The upper skin of an unmanned aircraft has an opening on its left side that must be closed permanently and flush.

Datum: the centre of the opening, seen from above.

- The opening is 101.6 mm across and 236.6 mm fore and aft, with corner radii of 42.8 mm.
- The skin is 3 mm thick and curves both ways; its surface is supplied. The part is fitted from inside, before the skin goes on the aircraft.
- Frame plates stand 105 mm inboard, 110 mm outboard and 135 mm aft of the centre.
- At 70 m/s, suction of about 3 kPa pulls outward on it, some 70 N in all.
- Sun, rain and up to 60 °C.
- Two of this hand a year.

Suction pulls this closure outward, so it should bear on the skin from inside instead of hanging on a glued edge. I give it a raised middle that fills the opening and a lip that stays beneath.

The middle is 100 × 235 mm with 42 mm corners, which leaves 0.8 mm all round. Its top follows the supplied surface. The lip reaches 10 mm further on every side and lies 3.12 mm down, under the skin and a 0.12 mm glue line. It is 5.9 mm thick, and its rear edge still clears the frame by 7.5 mm.

Both levels follow a double curve. Printing in nylon powder makes them in one piece without a mould, and the part is then painted.

CAD program (FreeCAD, mm):

```python
"""Deck lid left, in the aircraft's axes: x to its left, y aft from the nose, z up. The opening's centre lies at x = 350, y = 1707.5."""

import math
import FreeCAD as App
import Part
from FreeCAD import Vector

BOND = 0.12  # glue line
CHORD = 610
SWEEP = 22
ROOT_X, KINK_X, KINK_Y = 475, 1270, 1169  # wing joint; trailing-edge kink, and the leading edge there
NOSE_SLOPE, NOSE_ROUND, STRAKE_BLEND, TAIL_ROUND = 1.78, 45, 50, 25
SHARES = (0, 0.04, 0.16, 0.36, 0.56, 0.75, 0.9, 1)
CENTRE_ROW = (-85, -3, 72, 120, 100, 30, -58, -121.8)
ROOT_ROW = (-35, 8, 50, 66, 30, -34, -62, -75)
KINK_HALF = (0, 21, 32.3, 36.6, 28.8, 16.4, 7.5, 3.2)
SHELL = 3  # wall of the formed skins
DECK_LID = ((300, 1590), (400, 1825), 42)  # opposite corners, corner radius
LID_LIP, LID_THICK = 10, 9
LAND_DEPTH = SHELL + BOND


def spaced(a, b, count):
    return [a + (b - a) * k / count for k in range(count + 1)]


def leading(x):
    nose = NOSE_SLOPE * (math.hypot(x, NOSE_ROUND) - NOSE_ROUND)
    wing = KINK_Y + math.tan(math.radians(SWEEP)) * (x - KINK_X)
    return wing - STRAKE_BLEND * math.log(1 + math.exp((wing - nose) / STRAKE_BLEND))


def trailing(x):
    return KINK_Y + CHORD + math.tan(math.radians(SWEEP)) * (KINK_X - math.hypot(x, TAIL_ROUND))


KNOTS = [math.sqrt(share) for share in SHARES]
STEPS = [b - a for a, b in zip(KNOTS, KNOTS[1:])]


def faired(row):
    """A row of offsets, and after it the curvatures of the batten that lies through them."""
    slopes = [(b - a) / h for a, b, h in zip(row, row[1:], STEPS)]
    bends = [0] * len(row)
    for k in [*range(1, len(STEPS))] * 40:
        bends[k] = (6 * (slopes[k] - slopes[k - 1]) - STEPS[k - 1] * bends[k - 1] - STEPS[k] * bends[k + 1]) / (2 * (STEPS[k - 1] + STEPS[k]))
    return [*row, *bends]


OFFSETS = [*zip(faired(CENTRE_ROW), faired(ROOT_ROW), faired(KINK_HALF))]


def station(x):
    """Edges, their rounded courses further in, and the offsets of the section at x, inboard of the wing joint."""
    def arch(centre, root, slope):
        q, rise, end = (x / ROOT_X) ** 2, root - centre, slope * ROOT_X / 2
        return centre + (2 * rise - end) * q + (end - rise) * q * q

    courses = [arch(edge(0), edge(ROOT_X), edge(ROOT_X + 0.5) - edge(ROOT_X - 0.5)) for edge in (leading, trailing)]
    return leading(x), trailing(x), *courses, [arch(a, b, (c - b) / (KINK_X - ROOT_X)) for a, b, c in OFFSETS]


def aft(x, u):
    """The station y at which u, the root of the chord's share, lies."""
    front, back, round_front, round_back, _ = station(x)
    front = round_front + (front - round_front) * (1 - u * u) ** 5
    back = round_back + (back - round_back) * u ** 6
    return front + (back - front) * u * u


def share_at(x, y):
    low, high = 0, 1.1
    for _ in range(32):
        mid = (low + high) / 2
        low, high = (mid, high) if aft(x, mid) < y else (low, mid)
    return low


def surface(x, u):
    """Point and outward normal of the upper side of the body."""
    def point(x, u):
        k, row = sum(u > knot for knot in KNOTS[1:-1]), station(x)[4]
        t = (u - KNOTS[k]) / STEPS[k]
        z = sum(w * row[i] + (w ** 3 - w) * STEPS[k] ** 2 / 6 * row[i + len(KNOTS)] for i, w in ((k, 1 - t), (k + 1, t)))
        return Vector(x, aft(x, u), z)

    along_x = point(x + 0.05, u) - point(x - 0.05, u)
    along_u = point(x, u + 1e-4) - point(x, u - 1e-4)
    normal = along_x.cross(along_u)
    return point(x, u), normal / normal.Length


def contour(x, depth, run, count=10):
    """The curve of a layer in the plane at x."""
    points = []
    for u in spaced(*run, count):
        normal = Vector(0, 0, 0)
        for _ in range(8 if depth else 1):
            point, normal = surface(x + depth * normal.x, u)
        points.append(Vector(x, point.y - depth * normal.y, point.z - depth * normal.z))
    curve = Part.BSplineCurve()
    curve.interpolate(Points=points, Parameters=[float(k) for k in range(count + 1)])
    return curve


def between(a, b):
    """The closed outline of two curves that run the same way."""
    return Part.Wire([
        a.toShape(),
        Part.makeLine(a.EndPoint, b.EndPoint),
        b.toShape(),
        Part.makeLine(b.StartPoint, a.StartPoint),
    ])


def layer(outer, inner, span, run, step=24):
    """What lies between two depths under the surface, lofted across the span."""
    stations = spaced(*span, max(round((span[1] - span[0]) / step), 4))
    sections = [between(contour(x, outer, run), contour(x, inner, run)) for x in stations]
    return Part.makeLoft(sections, True, False, False, 8)


def reach(plan, margin=6):
    """Span and run of the part of the surface over a plan."""
    box = plan.BoundBox
    shares = [share_at(p.x, p.y + m) for edge in plan.Edges for p in edge.discretize(5) for m in (-margin, margin)]
    return (round(box.XMin - margin), round(box.XMax + margin)), (round(min(shares), 3), round(max(shares), 3))


def panel(shape, by=0):
    """The rounded outline of a lid, with its sides moved out."""
    (x0, y0), (x1, y1), r = shape
    centres = [(x0 + r, y0 + r, 180), (x1 - r, y0 + r, 270), (x1 - r, y1 - r, 0), (x0 + r, y1 - r, 90)]
    arcs = [Part.makeCircle(r + by, Vector(x, y, 0), Vector(0, 0, 1), a, a + 90) for x, y, a in centres]
    edges = []
    for arc, following in zip(arcs, arcs[1:] + arcs[:1]):
        edges += [arc, Part.makeLine(arc.Vertexes[-1].Point, following.Vertexes[0].Point)]
    return Part.Face(Part.Wire(edges))


def prism(plan, low=-400, high=400):
    return plan.translated(Vector(0, 0, low)).extrude(Vector(0, 0, high - low))


def patch(plan, outer, inner):
    return layer(outer, inner, *reach(plan)).common(prism(plan)).Solids[0]


lid = patch(panel(DECK_LID), 0, LAND_DEPTH + 1)
lip = patch(panel(DECK_LID, LID_LIP), LAND_DEPTH, LID_THICK)

result = lid.fuse(lip).removeSplitter()
Part.show(result)
```
